In a toy's hollow arm, three equal gears in a row pass the drive from one end gear to the other. I need that intermediate gear.

Heights count from the arm's inner floor. The end gears have 24 teeth of module 0.6 at a 20° pressure angle, are made of nylon, and lie from 0.6 to 5.4 mm. All five axes are 14.4 mm apart, and the ratio is 1:1. Each intermediate gear runs on a fixed 2 mm steel pin. The pin stands in a boss, 5 mm across, that rises to 2.4 mm. A boss of the same width on the cover comes down to 5.7 mm.

With one wheel held fast, the motor can put 0.086 N m through the row. In play it turns at about 200 rpm in both directions, greased once for life. Twelve go into each toy, so 1.2 million a year.

The end gears and the 14.4 mm between axes fix the teeth at 24 of module 0.6. What remains is the body, which has to get past a boss that takes up two fifths of the height.

So the gear is a cup. A recess of 10.2 mm goes over the boss, and the web lies just above it, 1.1 mm thick. The teeth keep the full 4.8 mm of width. A second recess in the other face leaves a hub round the pin and keeps the walls even, so that the gear shrinks round.

At stall a tooth takes 0.086 / 0.0072 = 12 N. With a form factor of 0.34 this bends it with 12 / (0.6 × 4.8 × 0.34) = 12 MPa, which acetal bears well. The pin feels twice that force, 24 N. Without its lead-in the bore bears on 2.5 mm, so this is 24 / (2 × 2.5) = 5 MPa on average. The middle of that length lies 1.15 mm above the middle of the teeth, so the gear leans a little and each load gathers toward one end, to about twice its mean: 24 MPa in the teeth and 10 MPa on the pin. Acetal bears that too. The bore is 2.15 mm, with a lead-in. Acetal slides well on steel, and moulding gives the teeth without further work.

CAD program (CadQuery, mm):

```python
"""Arm idler. The arm's inner floor lies at z = 43.9."""

import math
import cadquery as cq

PIN_RUN = 2.15
ARM_MODULE, ARM_TEETH = 0.6, 24
ARM_GEAR = (44.5, 49.3)
ARM_SEAT = 46.3
BACKLASH = 0.2


def polar(length, angle):
    return length * math.cos(math.radians(angle)), length * math.sin(math.radians(angle))


def turned(profile):
    """A solid of revolution through the points (r, z)."""
    return cq.Workplane("XZ").polyline(profile).close().revolve(360, (0, 0, 0), (0, 1, 0))


def wheel(module, count, z0, z1):
    """A 20 degree involute wheel with a tooth on its x axis."""
    r, angle = module * count / 2, math.radians(20)
    base, tip, root = r * math.cos(angle), r + module, r - module * 1.25
    middle = (base + tip) / 2

    def involute(a):
        return math.tan(a) - a

    def half(at):
        flank = involute(angle) - involute(math.acos(min(base / at, 1)))
        return math.degrees((math.pi / 2 - BACKLASH / 2) / count + flank)

    outline = cq.Workplane("XY", origin=(0, 0, z0))
    for k in range(count):
        def point(at, side):
            return polar(at, 360 * k / count + side * half(at))

        start = point(root, -1)
        outline = outline.lineTo(*start) if k else outline.moveTo(*start)
        outline = (
            outline.lineTo(*point(base, -1))
            .threePointArc(point(middle, -1), point(tip, -1))
            .lineTo(*point(tip, 1))
            .threePointArc(point(middle, 1), point(base, 1))
            .lineTo(*point(root, 1))
        )
    return outline.close().extrude(z1 - z0)


def recess(inner, outer, z0, z1):
    """Cores out a wheel between its hub and its rim, from z0 to z1."""
    return turned([(inner, z0), (outer, z0), (outer - 0.1, z1), (inner + 0.1 * bool(inner), z1)])


def bore(d, z0, z1):
    """Bores with a lead-in at z0."""
    way = math.copysign(0.3, z1 - z0)
    return turned([(0, z0), (d / 2 + 0.2, z0), (d / 2, z0 + way), (d / 2, z1), (0, z1)])


result = (
    wheel(ARM_MODULE, ARM_TEETH, *ARM_GEAR)
    .cut(recess(0, 5.1, ARM_GEAR[0], ARM_SEAT + 0.2))
    .cut(recess(2.1, 5.2, ARM_GEAR[1], ARM_SEAT + 1.3))
    .cut(bore(PIN_RUN, ARM_SEAT + 0.2, ARM_GEAR[1]))
)
```
